Behind each fuse of a three-pole switch, 125 A must pass from the fuse's upper contact to an outgoing cable of up to 70 mm². Along the pole's centre line, from the contact's edge nearest the fuse, the neighbours are: the contact's foot, 14 mm wide and 18 mm long, with M4 screws at 4.7 and 13.9 mm; two plastic bosses for 4.2 mm tapping screws, at 22.3 mm (5.5 mm to the right) and 39.5 mm; and a cable clamp, 29 x 15 mm, with M5 screws at 52.5 mm, 9.25 mm to each side; in one pole of the three, a 7 mm insulating sleeve for a key also stands at 29 mm. All of these share one flat plane, between barriers 30.5 mm apart and ahead of an end wall at 61 mm; plan for 12,000 pieces a year in dry air of up to 40 °C outside the box.

Contact and cable clamp lie in one plane, so the conductor can be a flat blank with no bends. It is pierced and blanked from 3 mm copper and tinned. At 12,000 a year one die pays, and one pattern serves all three poles: each strap has the 7.5 mm hole for the sleeve, though only one pole uses it.

That hole sets the width. At 25 mm the plain strap carries 125 / 75 = 1.7 A/mm². The weakest path runs slantwise through the sleeve's hole and the screw hole beside it, where 8.75 + 2.7 + 4.75 = 16.2 mm of copper remain. That is 48 mm², or 2.6 A/mm².

At the cable end the strap widens to 29 mm. The 5.3 mm holes for the clamp's screws would otherwise leave only 0.6 mm at each edge; now it is 2.6 mm. The wider end still clears the barriers by 0.75 mm a side.

CAD program (OpenSCAD, mm):

```openscad
// Load strap. From the upper jaw to the cable saddle
// Y = 0 is the middle of the fuse; the contact's edge, from which the brief measures, lies at Y = 31

$fn = 96;

BAR_PITCH = 60;
SCREW_HOLE = 4.5;
STRAP_T = 3;
SLEEVE_HOLE = 7.5;
LOAD_STRAP_W = 25;
LOAD_SCREWS = [[5.5, BAR_PITCH - 6.7], [0, BAR_PITCH + 10.5]];
PALM_L = 15;
SADDLE_Y = 83.5;
SADDLE_W = 29;
SADDLE_SCREW_X = 9.25;
SADDLE_HOLE = 5.3;
JAW_EDGE = 31;
JAW_HOLE = 4.3;
JAW_SCREW_Y = 9.3;
JAW_SCREW_PITCH = 9.2;
eps = 0.01;

// The right half of an outline, followed by its left half.
function with_mirror(points) = concat(
    points,
    [for (i = [len(points) - 1 : -1 : 0]) [-points[i][0], points[i][1]]]
);

function pair(x, y = 0) = [[-x, y], [x, y]];

// Places at even steps about 0.
function row(count, pitch) = [for (k = [0 : count - 1]) (k - (count - 1) / 2) * pitch];

// The two screws of a jaw that runs up from its edge.
function jaw_screws(edge) = [for (y = row(2, JAW_SCREW_PITCH)) [0, edge + JAW_SCREW_Y + y]];

// Rounds the outer and the inner corners of an outline.
module rounded(r) {
    offset(r = -r) offset(delta = r)
        offset(r = r) offset(delta = -r)
            children();
}

module holes(d, places) {
    for (p = places)
        translate([p[0], p[1], -eps])
            cylinder(d = d, h = STRAP_T + 2 * eps);
}

neck = LOAD_STRAP_W / 2;
palm = SADDLE_W / 2;
y0 = SADDLE_Y - PALM_L / 2;
y1 = SADDLE_Y + PALM_L / 2;

module strap() {
    difference() {
        linear_extrude(height = STRAP_T)
            rounded(STRAP_T / 2)
                polygon(with_mirror([[palm, y1], [palm, y0], [neck, y0 - palm + neck], [neck, JAW_EDGE]]));
        holes(JAW_HOLE, jaw_screws(JAW_EDGE));
        holes(SLEEVE_HOLE, [[0, BAR_PITCH]]);
        holes(SCREW_HOLE, LOAD_SCREWS);
        holes(SADDLE_HOLE, pair(SADDLE_SCREW_X, SADDLE_Y));
    }
}

strap();
```
